Design the inner link of a robot gripper's finger, which keeps the fingertip parallel as it closes. Measure from its pivot on the palm. There it swings 44.5° about the palm's nose, which is 28 mm wide and, with its pad, ends 27.5 mm beyond the pivot. The nose has 4 mm pin holes on both sides, but a worm wheel 8 mm wide turns between them, so no pin may cross the middle. At 100 mm the link holds the fingertip's carrier, a blade 14 mm wide with a 4 mm pin hole. The blade turns on its pin, and so does the nose.

Gripping 125 N at the end of the pad pulls the link with about 600 N. Work may also press on its middle with 125 N. Oily chips are normal. There are two per gripper, 600 a year.

Both ends straddle a neighbour, so the link is a bar forked at each end. It is milled from 6061-T6, tumbled and anodised, which needs no tooling at 600 a year.

The palm fork is 39 mm wide with a 28.3 mm slot, so each side has 0.15 mm of play. The slot runs 34 mm past the pivot, 6.5 mm beyond the nose's pad. Each cheek takes its own short pin, and the worm wheel turns free between them. The tip fork has a 14.3 mm slot, and the bar narrows to 35 mm on the way.

Holes are reamed to 3.99 mm. The pins are pressed in here and turn in the neighbours.

The bar is 11 mm deep at the palm and 10 at the tip. The 600 N pull gives 600 / (2 × 5.35 × 7) = 8 MPa beside the palm pins. Work pressing on the middle gives about 10 MPa where the slot ends.

The part in build123d (millimetres):

```python
"""Inner knuckle."""

from collections import namedtuple
from math import atan2, cos, degrees, radians, sin, sqrt
from build123d import *

NOSE_W = 28
LINK_L = 100
KNUCKLE_W = 35
FORK_W = 39
BLADE_W = 14
PIN_D = 4
SIDE_PLAY = 0.3


def polar(r, angle, centre=(0, 0)):
    return centre[0] + r * cos(radians(angle)), centre[1] + r * sin(radians(angle))


Holes = namedtuple("Holes", "plane points d depth thread pitch sink sink_depth ream", defaults=(0, 0, 0, 0, False))
DOWN = (Align.CENTER, Align.CENTER, Align.MAX)


def above(z):
    return Plane.XY.offset(z)


def drill(*groups):
    """Cuts groups of holes into the part in hand."""
    for g in groups:
        with Locations(g.plane), Locations(*g.points):
            Cylinder(g.d / 2, g.thread or g.depth, align=DOWN, mode=Mode.SUBTRACT)
            if g.depth > g.thread > 0:
                Cylinder((g.d - g.pitch) / 2, g.depth, align=DOWN, mode=Mode.SUBTRACT)
            if g.sink:
                Cylinder(g.sink / 2, g.sink_depth, align=DOWN, mode=Mode.SUBTRACT)


def rounded(points):
    """A closed outline through (x, y, corner radius)."""
    with BuildSketch() as outline:
        with BuildLine():
            Polyline([p[:2] for p in points], close=True)
        make_face()
        for x, y, r in points:
            if r:
                fillet(outline.vertices().sort_by_distance((x, y, 0))[0], r)
    return outline.sketch


def bar(length, r0, r1):
    """A link's outline along x, round at both ends."""
    lean = degrees(atan2(r0 - r1, sqrt(length ** 2 - (r0 - r1) ** 2)))
    (a, b), (c, d) = polar(r0, 90 - lean), polar(r1, 90 - lean, (length, 0))
    with BuildSketch() as outline:
        with BuildLine():
            ThreePointArc((a, b), (-r0, 0), (a, -b))
            Line((a, -b), (c, -d))
            ThreePointArc((c, -d), (length + r1, 0), (c, d))
            Line((c, d), (a, b))
        make_face()
    return outline.sketch


KNUCKLE_HOLES = Holes(above(FORK_W / 2), [(0, 0), (LINK_L, 0)], PIN_D - 0.01, FORK_W, ream=True)


def forks(length, near, far):
    """The slots at a link's two ends, each as (width, depth from its pivot), seen from the link's back."""
    with BuildSketch() as slots:
        for x, (width, depth) in ((0, near), (length, far)):
            with Locations((x, 0)):
                RectangleRounded(2 * depth, width + SIDE_PLAY, 3.2)
    return slots.sketch


def knuckle_side(): return bar(LINK_L, 5.5, 5)


def knuckle_cuts():
    with BuildSketch() as cuts:
        add(forks(LINK_L, (NOSE_W, 34), (BLADE_W, 12)))
        for s in (1, -1):  # it narrows beyond the fork
            add(rounded([(26, s * (FORK_W / 2 + 6), 0), (42, s * KNUCKLE_W / 2, 4), (LINK_L + 9, s * KNUCKLE_W / 2, 0), (LINK_L + 9, s * (FORK_W / 2 + 6), 0)][::s]))
    return cuts.sketch


side = knuckle_side()
width = FORK_W
cuts = knuckle_cuts()
holes = KNUCKLE_HOLES

with BuildPart() as link:
    extrude(side, width / 2, both=True)
    extrude(Plane.XZ * cuts, 10, both=True, mode=Mode.SUBTRACT)
    drill(holes)

result = link.part
```
